The frame of a jet-driven pool cleaner, 6,000 a year, works flooded in chlorinated water and sun; positions are from the floor under its throat, x aft and z up. It needs a 115 mm throat with a neck 120.6 mm outside at z 186 for a snap-on funnel, a 25.2 mm fork for a nose arm with an M5 clamp screw at x -182, z 94, side-wheel axles at x -21, z 32, a water inlet at x 164, and room for a foam float and 260 g of brass screwed on at z 67. A plate closes a 96.6 mm gear chamber at x 138 from below, with seven 4.2 mm tapping screws on a 56 mm radius; 3 mm pins at (124, 0), (144, 19.6) and (164, 0) need upper supports, and 193 kPa, briefly 270, loads the roof with 1.4 to 2.0 kN. The plate also carries two 8.8 mm guide posts at (124, ±54) and the venturi that blows up the throat. The inlet's adaptor takes two 3.5 mm tapping screws at (164, ±21), and a deflector plate that closes the skirt from below takes two of 4.8 mm at (-60, ±54).

Sunlight decides for ASA, and so many interfaces in one piece decide for injection moulding. The shell is open below and 3 mm thick, with leaning sides, so that it leaves the tool downward; side cores form the wheel windows, the cross holes and the neck's catches.

The chamber's roof governs. A flat 3 mm roof would see about 50 MPa at 270 kPa, more than ASA should carry, so six ribs 20 mm deep cross it. Two pin posts hang from this roof and one from the inlet's spider, with 0.8 mm lead-ins for blind entry.

Air under the roof would float the cleaner. A 7 mm slot up the throat's front wall reaches the highest point and lets it out. The gear chamber's own bleed empties only the bay beside the inlet: between the other ribs up to 0.1 litre stays, which at rest lifts 1 N of the flooded head's 2.6 N, and a third of that at 193 kPa, so the head stays down. The neck's two catches stand 0.8 mm proud with sloping undersides, so the funnel snaps on and a firm pull frees it. The fork's cheeks are 2.8 mm thick at the clamp, thin enough for its screw to draw them in.

CAD program (build123d, mm):

```python
"""Shell."""

from functools import cache
from math import cos, hypot, radians, sin, sqrt, tan
from build123d import *

WALL = 3
DRAFT = 0.6  # degrees, on deep ribs, bosses and bores
SLOPE = tan(radians(DRAFT))
SKIRT_Z, SKIRT_TOP, SKIRT_ROUND = 31, 102, 14
FLANK_Y, FLANK_LEAN = 104, 3
SKIRT_PLAN = [(-122, 69), (-60, FLANK_Y), (64, FLANK_Y)]
SKIRT_LEANS = [14, 6, FLANK_LEAN, 3]
STERN_Z, STERN_TOP, STERN_ROUND = 44, 96, 7
STERN_PLAN = [(40, 66), (161, 66), (205, 26)]
STERN_LEANS = [2, 2, 2, 2]
STERN_LIP, STERN_LIP_H = 1.2, 7
THROAT_R, THROAT_Z, NECK_TOP, NECK_BLEND = 57.5, 40, 186, 11
NECK_R = 60.3  # outside, at its top
CATCH_Z, CATCH_W, CATCH_H, CATCH = 177, 10, 7, 0.8
VENT_W = 7
WINDOW = [(-29, 71), (-29, 45), (-6.5, 37), (16, 45), (16, 71)]
FLANK_LUG = [(-38, SKIRT_Z + 1), (-33, 24), (14, 24), (19, SKIRT_Z + 1)]
FORK_GAP, FORK_WALL = 12.6, 2.8  # half the gap and the cheek, at the clamp screw
FORK_PROFILE = [(-86, 101.5), (-86, 60), (-118, SKIRT_Z), (-122.3, SKIRT_Z), (-122.6, 28), (-126, 28), (-127.5, 34), (-183, 71), (-226, 97, 14), (-214, 121, 14)]
CLAMP = (-182, 94)
FORK_SPARE_HOLE = (-203, 104)
FORK_WEB_X, FORK_WEB_Z = -161, (66, 110)
FLOAT_Z = 67
BUTTONS = [(-60, -54), (-60, 54)]
WEIGHT_TOP = FLOAT_Z
WEIGHT_X = 69.5
WEIGHT_PITCH = 52
TRIM_WEIGHTS = [(34, -71), (34, 71)]
WEIGHT_BOSSES = [(WEIGHT_X, -WEIGHT_PITCH / 2), (WEIGHT_X, WEIGHT_PITCH / 2), *TRIM_WEIGHTS]
MODULE = 0.8
PINION_TEETH = 10
WHEEL_TEETH = 60
STAGE = 5.5
MESH = MODULE * (PINION_TEETH + WHEEL_TEETH) / 2
INLET_X = 164
PROPELLER_PIN, VALVE_PIN = (INLET_X, 0), (124, 0)
IDLER_PIN = ((INLET_X + VALVE_PIN[0]) / 2, sqrt(MESH**2 - ((INLET_X - VALVE_PIN[0]) / 2) ** 2))
PIN_L = 50
GEAR_PIN_Z = 28
POST_BORE = 3.45
POST_LEAD = 0.8
DECK_Z = 40
SEAT_Z = DECK_Z + 0.5
STACK_TOP = SEAT_Z + 4 * STAGE
PROPELLER_Z = SEAT_Z + 3 * STAGE
BLADE_R = 12.5
BLADE_Z = (14, 30)
CHAMBER_X, CHAMBER_R, CHAMBER_WALL, ROOF_RIB_H = 138, 48.3, 2.1, 20
CHAMBER_GROOVE = 3.7
CHAMBER_LEDGE_Z = DECK_Z + 1.6
GUIDES, GUIDE_GAP = [(VALVE_PIN[0], -54), (VALVE_PIN[0], 54)], 9.1
PLATE_SCREW_R = 56
PLATE_SCREW_COUNT = 7
TOWER_TOP = 68
PLATE_SCREWS = [(CHAMBER_X - PLATE_SCREW_R * cos(a), PLATE_SCREW_R * sin(a))
                for a in (radians(360 * k / PLATE_SCREW_COUNT) for k in range(PLATE_SCREW_COUNT))]
SIDE_X = -21
SIDE_R = 32
SIDE_SEAT_Y = FLANK_Y - 0.4
ADAPTOR_SCREW_Y = 21
UP = (0, 0, 1)
DOWN = (0, 0, -1)


def level(z):
    return Plane.XY.offset(z)


def side_plane(y):
    """The plane at y, with x and z as its axes."""
    return Plane.XZ.offset(-y)


def across(angle):
    """The upright plane through the z axis, as seen from that direction."""
    return Plane((0, 0, 0), x_dir=(*polar(1, angle + 90), 0), z_dir=(*polar(1, angle), 0))


def polar(r, angle):
    return r * cos(radians(angle)), r * sin(radians(angle))


def outline(points, plane=Plane.XY):
    """A polygon; a third number rounds that corner."""
    corners = [p[:2] for p in points]
    if sum(a[0] * b[1] - a[1] * b[0] for a, b in zip(corners, corners[1:] + corners[:1])) < 0:
        corners.reverse()
    with BuildSketch(plane) as sketch:
        Polygon(*corners, align=None)
        for x, y, radius in (p for p in points if len(p) == 3):
            fillet(sketch.vertices().sort_by_distance((x, y, 0))[0], radius)
    return sketch.sketch


def section(points, at=(0, 0)):
    """The half section (radius, z) of a round form on the upright axis at that place."""
    return outline(points, Plane((*at, 0), x_dir=(1, 0, 0), z_dir=(0, -1, 0)))


def upright(at):
    return Axis((*at, 0), UP)


def discs(places, d, plane):
    with BuildSketch(plane) as sketch:
        with Locations(*places):
            Circle(d / 2)
    return sketch.sketch


def slab(x0, x1, y0, y1, plane, radius=0):
    corner = (radius,) if radius else ()
    return outline([(x0, y0, *corner), (x1, y0, *corner), (x1, y1, *corner), (x0, y1, *corner)], plane)


def mirrored(half):
    """A whole plan from its corners on the +y side."""
    return [(p[0], -p[1], *p[2:]) for p in half] + list(half)[::-1]


def leaning(half, leans, rise, inset):
    """A plan after its sides have leant in over rise, and moved in by inset."""
    corners = mirrored(half)
    sides = []
    for a, b, lean in zip(corners[-1:] + corners, corners, [*leans, *leans[-2:0:-1]]):
        length = hypot(b[0] - a[0], b[1] - a[1])
        nx, ny = (b[1] - a[1]) / length, (a[0] - b[0]) / length
        sides.append((nx, ny, nx * a[0] + ny * a[1] - rise * tan(radians(lean)) - inset / cos(radians(lean))))
    return [((c * q - b * r) / (a * q - b * p), (a * r - c * p) / (a * q - b * p))
            for (a, b, c), (p, q, r) in zip(sides, sides[1:] + sides[:1])]


def hood(half, leans, rim, top, radius, inset, below):
    """A box with leaning sides and rounded shoulders; inset gives the room in it, below lengthens it past the rim."""
    with BuildPart() as form:
        loft([outline(leaning(half, leans, z - rim, inset), level(z)) for z in (rim - below, top - inset)], ruled=True)
        fillet([e for e in form.edges() if e.center().Z > rim], radius - inset)
    return form.part


@cache
def skirt(inset=0, below=0):
    return hood(SKIRT_PLAN, SKIRT_LEANS, SKIRT_Z, SKIRT_TOP, SKIRT_ROUND, inset, below)


@cache
def stern(inset=0, below=0):
    return hood(STERN_PLAN, STERN_LEANS, STERN_Z, STERN_TOP, STERN_ROUND, inset, below)


def stern_rim(z):
    return outline([(*p, STERN_ROUND + STERN_LIP) for p in leaning(STERN_PLAN, STERN_LEANS, 0, -STERN_LIP)], level(z))


def neck_r(z):
    return NECK_R + (NECK_TOP - z) * SLOPE


def throat_r(z):
    return THROAT_R + (NECK_TOP - z) * SLOPE


def flank_y(z):
    return FLANK_Y - (z - SKIRT_Z) * tan(radians(FLANK_LEAN))


def fork_gap(z):
    return FORK_GAP + (z - CLAMP[1]) * SLOPE


def fork_outside(z):
    return FORK_GAP + FORK_WALL - (z - CLAMP[1]) * SLOPE


def wedge(half_width, z0, z1):
    """A cross section (y, z) whose half width changes with the height."""
    return outline([(-half_width(z0), z0), (half_width(z0), z0), (half_width(z1), z1), (-half_width(z1), z1)], Plane.YZ)


def boss(at, d, hole, z0, z1, depth, lead=0.4):
    """Half section of a boss that hangs from z1 to z0, with a lead-in to its cored hole."""
    return section([(hole / 2 + lead, z0), (d / 2, z0), (d / 2 + (z1 - z0) * SLOPE, z1), (0, z1), (0, z0 + depth),
                    (hole / 2 - (depth - 1.5 * lead) * SLOPE, z0 + depth), (hole / 2, z0 + 1.5 * lead)], at)


@cache
def fork_cheeks():
    with BuildPart() as fork:
        extrude(outline(FORK_PROFILE, Plane.XZ), 20, both=True)
        extrude(wedge(fork_outside, 20, 130), 300, both=True, mode=Mode.INTERSECT)
        extrude(wedge(fork_gap, 20, 130), 300, both=True, mode=Mode.SUBTRACT)
        low, high = FORK_WEB_Z
        extrude(slab(FORK_WEB_X, FORK_WEB_X + 3.2, -FORK_GAP - 1.2, FORK_GAP + 1.2, level(low)), high - low, taper=DRAFT)
        extrude(discs([CLAMP, FORK_SPARE_HOLE], 5.3, Plane.XZ), 20, both=True, mode=Mode.SUBTRACT)
    return fork.part


def flank_lugs():
    """The flanks reach lower where they carry the side wheels."""
    with BuildPart() as lugs:
        extrude(outline(FLANK_LUG, Plane.XZ), FLANK_Y + 5, both=True)
        extrude(wedge(flank_y, 10, 60), 50, both=True, mode=Mode.INTERSECT)
    return lugs.part


def gear_chamber():
    """The chamber's wall with its roof ribs, pin posts and screw bosses."""
    roof, chamber = STERN_TOP - WALL, (CHAMBER_X, 0)
    lip, gain, outside = DECK_Z + 0.2, (roof - DECK_Z) * SLOPE, CHAMBER_R + CHAMBER_WALL
    inside, shoulder = CHAMBER_R - 1.1, CHAMBER_LEDGE_Z + CHAMBER_GROOVE  # the shoulder closes the O-ring's groove
    with BuildPart() as form:
        # The plate's guide posts enter these forks first, and bring the three pins in line with their posts
        for x, y in GUIDES:
            for side in (-1, 1):
                middle = x + side * (GUIDE_GAP / 2 + 1)
                extrude(slab(middle - 1, middle + 1, 0.8 * y, 1.06 * y, level(lip + 2)), roof - lip - 1, taper=-DRAFT)
        extrude(discs([chamber], 2 * outside - 2, level(DECK_Z)), roof, mode=Mode.SUBTRACT)
        revolve(section([(CHAMBER_R + 0.7, lip), (outside, lip), (outside + gain, roof + 1), (inside - gain, roof + 1),
                         (inside, shoulder), (CHAMBER_R - 0.04, shoulder), (CHAMBER_R, lip + 1.4)], chamber), upright(chamber))

        # Deep ribs carry the roof, also while the valve changes over and the pressure is highest
        for y in (-IDLER_PIN[1], 0, IDLER_PIN[1]):
            reach = sqrt((CHAMBER_R + 1) ** 2 - y**2)
            extrude(slab(CHAMBER_X - reach, CHAMBER_X + reach, y - 1, y + 1, level(roof + 1)), -ROOF_RIB_H - 1, taper=DRAFT)
        for x in (VALVE_PIN[0] - 18, VALVE_PIN[0], IDLER_PIN[0]):
            reach = sqrt((CHAMBER_R + 1) ** 2 - (x - CHAMBER_X) ** 2)
            extrude(slab(x - 1, x + 1, -reach, reach, level(roof + 1)), -ROOF_RIB_H - 1, taper=DRAFT)
        for pin in (VALVE_PIN, IDLER_PIN):  # the floors of their holes keep the pins down
            extrude(discs([pin], POST_BORE + 1, level(STACK_TOP)), roof - STACK_TOP, mode=Mode.SUBTRACT)
            revolve(boss(pin, 6.4, POST_BORE, STACK_TOP + 0.3, roof + 1, GEAR_PIN_Z + PIN_L + 0.3 - STACK_TOP, POST_LEAD), upright(pin))
        for x, y in PLATE_SCREWS:
            toward = Plane((CHAMBER_X, 0, roof + 1), x_dir=(x - CHAMBER_X, y, 0), z_dir=UP)
            extrude(slab(CHAMBER_R + 1, PLATE_SCREW_R - 2, -2, 2, toward), TOWER_TOP - roof, taper=DRAFT)
            revolve(boss((x, y), 8, 3.35, TOWER_TOP, roof + 1, roof - TOWER_TOP), upright((x, y)))
    return form.part


@cache
def make_shell():
    roof, skirt_roof = STERN_TOP - WALL, SKIRT_TOP - WALL
    root = neck_r(SKIRT_TOP + NECK_BLEND)
    with BuildPart() as vault:  # the room under the neck's blend
        revolve(section([(0, roof - 2), (root + NECK_BLEND + 3, roof - 2), (root + NECK_BLEND + 2, skirt_roof - 0.6), (root + 6, skirt_roof + 1.4),
                         (root + 2.4, SKIRT_TOP + 0.5), (0, SKIRT_TOP + 0.5)]), Axis.Z)
        extrude(discs(WEIGHT_BOSSES[:2], 10.4, level(roof - 2)), 14, taper=-DRAFT, mode=Mode.SUBTRACT)
    with BuildPart() as shell:
        add(skirt())
        add(stern())
        extrude(stern_rim(STERN_Z), WALL)
        extrude(stern_rim(STERN_Z + WALL), STERN_LIP_H - WALL, taper=3)
        add(fork_cheeks())

        # Neck, blended into the skirt
        revolve(section([(0, roof), (root + NECK_BLEND + 6, roof), (root + NECK_BLEND + 4, SKIRT_TOP - 1, 2), (neck_r(SKIRT_TOP + 2), SKIRT_TOP + 2, NECK_BLEND),
                         (NECK_R, NECK_TOP - 1), (NECK_R - 0.6, NECK_TOP), (0, NECK_TOP)]), Axis.Z)
        add(flank_lugs())

        # Two catches hold the funnel and keep it from turning; their undersides slope, so that a firm pull frees it
        for angle in (0, 180):
            foot = neck_r(CATCH_Z)
            extrude(outline([(foot - 1, CATCH_Z - 1), (foot + CATCH, CATCH_Z + 1), (foot + CATCH, CATCH_Z + 2), (foot - 0.3, CATCH_Z + CATCH_H), (foot - 1, CATCH_Z + CATCH_H)], across(angle)), CATCH_W / 2, both=True)

        # Hollow it from below
        add(skirt(WALL, 10), mode=Mode.SUBTRACT)
        add(stern(WALL, 1), mode=Mode.SUBTRACT)
        extrude(stern_rim(STERN_Z), 20, dir=DOWN, mode=Mode.SUBTRACT)
        add(vault.part, mode=Mode.SUBTRACT)

        # Throat
        foot = throat_r(THROAT_Z) + 1.8
        revolve(section([(0, THROAT_Z), (foot, THROAT_Z), (foot + (SKIRT_TOP + 1 - THROAT_Z) * SLOPE, SKIRT_TOP + 1), (0, SKIRT_TOP + 1)]), Axis.Z)
        revolve(section([(0, THROAT_Z), (throat_r(THROAT_Z), THROAT_Z), (THROAT_R, NECK_TOP), (0, NECK_TOP)]), Axis.Z, mode=Mode.SUBTRACT)

        # A vent runs up the throat's front wall to the highest point under the roof: the shell floods, and the venturi draws off any later air
        extrude(slab(2 - THROAT_R, -root - 2, -VENT_W / 2, VENT_W / 2, level(THROAT_Z)), SKIRT_TOP + 0.5 - THROAT_Z, taper=DRAFT, mode=Mode.SUBTRACT)

        add(gear_chamber())

        # Inlet: propeller duct, spigot for the adaptor, and the spider that holds the propeller's pin
        duct, duct_z = BLADE_R + 1, PROPELLER_Z + BLADE_Z[0] - 3
        revolve(section([(0, duct_z), (duct + 2, duct_z), (duct + 2.4, roof + 1), (11.5, roof + 1), (11.5, STERN_TOP + 2.4), (11, STERN_TOP + 3), (0, STERN_TOP + 3)], PROPELLER_PIN), upright(PROPELLER_PIN))
        revolve(section([(0, duct_z), (duct + 1, duct_z), (duct, duct_z + 2), (duct - 0.3, roof), (9.9, roof), (9.9, STERN_TOP + 3), (0, STERN_TOP + 3)], PROPELLER_PIN), upright(PROPELLER_PIN), mode=Mode.SUBTRACT)
        bleed = Plane((INLET_X, 0, duct_z), x_dir=(*polar(1, -135), 0), z_dir=UP)  # air beside the duct leaves by the inlet; the ribs hold some in the other bays
        extrude(slab(duct - 2, duct + 3, -1.3, 1.3, bleed), roof - duct_z, taper=DRAFT, mode=Mode.SUBTRACT)
        for k in range(3):
            extrude(slab(0, 10.5, -1, 1, Plane((INLET_X, 0, roof), x_dir=(*polar(1, 120 * k), 0), z_dir=UP)), WALL)
        post_z = PROPELLER_Z + BLADE_Z[1] + 1.6
        revolve(boss(PROPELLER_PIN, 6.4, POST_BORE, post_z, STERN_TOP, roof - post_z, POST_LEAD), upright(PROPELLER_PIN))
        adaptor_screws = [(INLET_X, -ADAPTOR_SCREW_Y), (INLET_X, ADAPTOR_SCREW_Y)]
        for x, y in adaptor_screws:
            extrude(discs([(x, y)], 7, level(roof + 1)), -14, taper=DRAFT)
            extrude(slab(x - 1.1, x + 1.1, 0.7 * y, y, level(roof + 1)), -13, taper=DRAFT)
        extrude(discs(adaptor_screws, 2.8, level(STERN_TOP)), -13, taper=DRAFT, mode=Mode.SUBTRACT)

        # Bosses for the weights and the deflector's buttons
        for at in WEIGHT_BOSSES + BUTTONS:
            top = roof if at[0] == WEIGHT_X else skirt_roof
            revolve(boss(at, 9.6, 3.85, WEIGHT_TOP, top + 1, top - WEIGHT_TOP - 1), upright(at))
        extrude(discs(WEIGHT_BOSSES[:2], 3.2, level(roof - 1)), 5.5, taper=DRAFT, mode=Mode.SUBTRACT)

        # Windows and axle holes of the side wheels
        for side in (-1, 1):
            out = (0, side, 0)
            extrude(outline(WINDOW, side_plane(side * (FLANK_Y - 8))), 10, dir=out, mode=Mode.SUBTRACT)
            extrude(discs([(SIDE_X, SIDE_R)], 4.5, side_plane(side * (FLANK_Y - 8))), 10, dir=out, mode=Mode.SUBTRACT)
            extrude(discs([(SIDE_X, SIDE_R)], 9.5, side_plane(side * SIDE_SEAT_Y)), 2, dir=out, mode=Mode.SUBTRACT)
    return shell.part


result = make_shell()
```
